Power and bus cables run through the middle of a robot joint whose motor shaft spins at up to 1,500 rpm. They need a smooth way that turns only with the joint's output, and that brings the output's angle back to an encoder at the far end.

Positions are measured from the step in the output flange where the piece starts, z = 0.

- Output flange: 11 mm bore, z = 0 to 16, with a 9 mm opening below the step.
- Reducer cup and its clamping ring: 11 mm bores directly above; both need centring.
- Motor shaft: 11.4 mm bore, z = 34.5 to 95. No contact allowed, and grease should not creep along it.
- Encoder hub: 11 mm bore from z = 96.2 to its inner shoulder at z = 105; two M2 set screws clamp it.
- The largest cable plug is 8.7 mm across.
- Load: only cable drag and a small bearing's friction.
- Yearly need: 150.

The space between an 8.7 mm plug and an 11.4 mm spinning bore leaves room for a wall of about 1 mm. As the load is slight, that is enough in aluminium.

I choose 9 mm inside and 10.98 mm outside, over the full 105 mm. One outside diameter fits the flange, the clamping ring, the cup and the encoder hub, so the same surface centres them all. In the motor shaft it leaves 0.21 mm all round, a long narrow gap that hinders the grease.

Drawn 6061 tube is the starting stock. It is turned true from end to end with the tailstock in support, because a bent tube would touch the shaft, and then parted off. Tumbling smooths its ends.

The outer edges have 0.2 mm chamfers so that the tube enters each bore. It is bonded into the flange, which needs no thread or shoulder in so thin a wall.

CAD program (build123d, mm):

```python
"""Cable tube. It starts at z = -5 here, which is z = 0 in the brief."""

from build123d import *

SLIP = 0.02  # taken off a pilot
CUP_BORE = 11
CONDUIT_D, CONDUIT_BORE, CONDUIT_START, CONDUIT_END = CUP_BORE - SLIP, 9, -5, 100  # it centres the cup, and the trunks' plugs pass it


def chamfered(section):
    """The corners of a section given as (diameter, z) or (diameter, z, chamfer), as (radius, z)."""
    corners, out = [Vector(p[0] / 2, p[1]) for p in section], []
    for k, corner in enumerate(corners):
        if len(section[k]) < 3:
            out.append(corner)
        else:
            out += [corner + (other - corner).normalized() * section[k][2] for other in (corners[k - 1], corners[(k + 1) % len(corners)])]
    return [(p.X, p.Y) for p in out]


def half_section(section):
    with BuildSketch(Plane.XZ) as sketch:
        with BuildLine():
            Polyline(chamfered(section), close=True)
        make_face()
    return sketch.sketch


CABLE_TUBE = [(CONDUIT_BORE, CONDUIT_START), (CONDUIT_D, CONDUIT_START, 0.2), (CONDUIT_D, CONDUIT_END, 0.2), (CONDUIT_BORE, CONDUIT_END)]

with BuildPart() as tube:
    revolve(half_section(CABLE_TUBE), Axis.Z)

result = tube.part
```
